- Closes the junction box at the back of a robot's base and carries everything that plugs in there.
- Datum: centre of the box's hatch, 186 × 122 mm, in a flat machined face of about 235 × 180 mm. A 2 mm rubber gasket lies between and must be squeezed to 1.6 mm.
- Power connector, 400 V: opening 86 × 35 mm, four M4 screws at 103 × 32 mm, flange 113 × 43 mm.
- Signal connector: opening 53 × 35 mm, four M4 screws at 70 × 32 mm, flange 80 × 43 mm.
- Battery box, outside: 104 × 60 mm, two M4 screws on a diagonal, 92 × 48 mm apart, and a wire passage.
- Air fitting with an M12 thread.
- Circuit board, inside: 104 × 48 mm, on four M3 spacers at 92 × 36 mm.
- Dusty hall, IP54. Plugs are pulled by hand.
- 300 a year.

All features are flat openings and holes, so the plate is cut by laser from S235, then drilled and tapped in a jig, tumbled and painted.

Painted all over and lying on rubber, the plate would have no sure earth, though it carries 400 V and hands touch it. So a ring of 12 mm is masked on the front round the lower middle M5 hole, and stays bare; that screw gets a toothed washer and no thread lock, and ties the plate to the base, which has an earth wire of its own. The base's designer is asked to keep paint out of that screw's thread. What still shows of the ring is touched up once the screw is tight.

It is 5 mm thick. That gives the M4 screws seven turns of thread, so these screws need no nuts inside the box, and it stays stiff enough to press a gasket.

At 230 × 166 mm it laps the hatch by 22 mm all round. Six M5 screws run through that land, 104 mm apart along the long sides, outside the hatch edge.

The two connectors sit side by side in the lower half, their flanges 3.5 mm apart. The battery box and the air fitting take the upper half. The board hangs behind the battery box, above the connectors' backs and inside the hatch opening, so the whole plate comes off with everything on it. The wire passage and the air fitting share one hole size, 13.5 mm.

The spacers' M3 holes run right through, and the left two come out in the open, 0.5 mm beside the battery box. The thread alone would not shut them surely enough for IP54, so these two spacers are set in thread sealant.

The part in OpenSCAD (millimetres):

```openscad
// Connector plate. From outside, x points right, y up and z outward.
//
// The origin is the hatch's centre, on the plate's back: 1.6 mm out from the box's face, on the squeezed gasket.

$fn = 96;

CLEARANCE_5 = 5.5;
CLEARANCE_12 = 13.5;
PANEL_W = 230;
PANEL_H = 166;
PANEL_T = 5;
PANEL_SCREWS = [for (x = [-104, 0, 104], y = [-72, 72]) [x, y]];  // the one at (0, -72) earths the plate: no paint on the front within 12 across
SOCKETS_AT = [[-42, -33], [58, -33]];
SOCKET_SPANS = [103, 70];
AIR_AT = [-76, 34];
BATTERY_AT = [16, 34];
BATTERY_SCREW = 46;
BOARD_AT = [8, 30];
BOARD_HOLES = [46, 18];

function corners(x, y) = [[x, y], [-x, y], [-x, -y], [x, -y]];
function around(centre, points) = [for (p = points) centre + p];
function socket_screws(span) = corners(span / 2, 16);
function socket_hole(span) = [span - 17, 35];

SOCKET_POINTS = [for (i = [0:1]) each around(SOCKETS_AT[i], socket_screws(SOCKET_SPANS[i]))];
BATTERY_POINTS = around(BATTERY_AT, [[-BATTERY_SCREW, -24], [BATTERY_SCREW, 24]]);
STANDOFF_POINTS = around(BOARD_AT, corners(BOARD_HOLES[0], BOARD_HOLES[1]));  // the left two come out beside the battery box: thread sealant

module rectangle(size, r) {
    offset(r = r)
        square([size[0] - 2 * r, size[1] - 2 * r], center = true);
}

module holes(points, d) {
    for (p = points)
        translate(p)
            circle(d = d);
}

module panel_cuts() {
    // socket and battery box threads
    holes(concat(SOCKET_POINTS, BATTERY_POINTS), 4);
    // standoff threads
    holes(STANDOFF_POINTS, 3);
}

module panel_blank() {
    difference() {
        rectangle([PANEL_W, PANEL_H], 10);
        holes(PANEL_SCREWS, CLEARANCE_5 + 0.5);
        for (i = [0:1])
            translate(SOCKETS_AT[i])
                rectangle(socket_hole(SOCKET_SPANS[i]), 3);
        holes([BATTERY_AT, AIR_AT], CLEARANCE_12);
    }
}

linear_extrude(height = PANEL_T)
    difference() {
        panel_blank();
        panel_cuts();
    }
```
